In a miniature solenoid valve this piece is both the fixed magnet pole and the liquid inlet. Heights are from the underside of the head that holds the valve.

It enters a non-magnetic stainless sleeve with a 3 mm bore and 4.2 mm outside, which ends at z = 12.5. The plunger's top rests at z = 7 and must rise 0.2 mm until it meets this piece. Parts vary, so that stroke has to be set valve by valve. A spring, 1.8 mm outside and 1.4 mm inside, presses on the same end face.

Around it sits a coil, 4.3 mm inside, up to the head's roof at z = 18.5. The roof is 1.5 mm thick with a 3.1 mm hole, which must be sealed by an O-ring of 2 x 0.7 so that drips don't reach the coil. Above the roof, a silicone hose of 0.8 mm bore is pushed on.

Up to 1 bar; water, reagents, 70 % ethanol. 4,000 a year, eight per instrument.

A magnet pole that is wet all its life calls for ferritic stainless: 430, turned and passivated.

The lower end is 3.02 mm across, a press fit in the sleeve. A shoulder of 4.2 mm stays 0.5 mm clear of the sleeve's end when the stroke is right. So the core can be pressed in until the stroke gauges 0.2 mm and is then welded.

The bore is 1 mm at the end face, smaller than the spring's inside, so the spring has a full ring to press on. It narrows to 0.5 mm just below the roof, to leave a wall under the groove and in the barb.

In the roof, a 3 mm collar has a groove 0.9 mm wide and 2 mm across at its bottom. That leaves 0.55 mm for the 0.7 mm O-ring, a squeeze of 21 %. The barb's crest of 1.35 mm stretches the 0.8 mm hose.

CAD program (OpenSCAD, mm):

```openscad
// Valve core. The magnet's pole and the valve's inlet. Its shoulder stands clear of the sleeve's end; it is pressed in until the stroke gauges right, and is then welded.

$fn = 96;

HEAD_H = 20;
VALVE_H = 18.5;
SLEEVE_D = 4.2;
BORE = 3;
SLEEVE_TOP = 12.5;
PLUNGER_Z = [-5.3, 7];
STROKE = 0.2;
// an O-ring seals each valve's inlet in the head's roof
ROOF_HOLE = 3.1;
GLAND = [18.8, 19.7];
COLLAR_Z = HEAD_H + 0.2;
BRANCH_BARB = [0.5, 1.15, 1.35, 3.5];  // bore, stem, crest, length

// A round piece from its [radius, z] outline.
module turned(profile) {
    rotate_extrude() polygon(profile);
}

// The outline of a hose barb that rises from z, from its root round to its bore.
function barb(z, bore, stem, crest, length) =
    let (neck = z + 0.6 * length, tip = z + length)
    [
        [stem / 2, z], [stem / 2, neck],
        [crest / 2, neck], [crest / 2, neck + 0.2],
        [stem / 2 - 0.1, tip], [bore / 2, tip]
    ];

r = BORE / 2 + 0.01;
low = PLUNGER_Z[1] + STROKE;
head = SLEEVE_TOP + 0.5;
top = VALVE_H - 0.2;
bore = BRANCH_BARB[0] / 2;
collar = ROOF_HOLE / 2 - 0.05;

turned(concat(
    [
        [0.5, low], [r - 0.1, low], [r, low + 0.3], [r, head],
        [SLEEVE_D / 2, head], [SLEEVE_D / 2, top],
        [collar, top], [collar, GLAND[0]], [1, GLAND[0]],
        [1, GLAND[1]], [collar, GLAND[1]], [collar, COLLAR_Z]
    ],
    barb(COLLAR_Z, BRANCH_BARB[0], BRANCH_BARB[1], BRANCH_BARB[2], BRANCH_BARB[3]),
    [[bore, top], [0.5, top]]
));
```
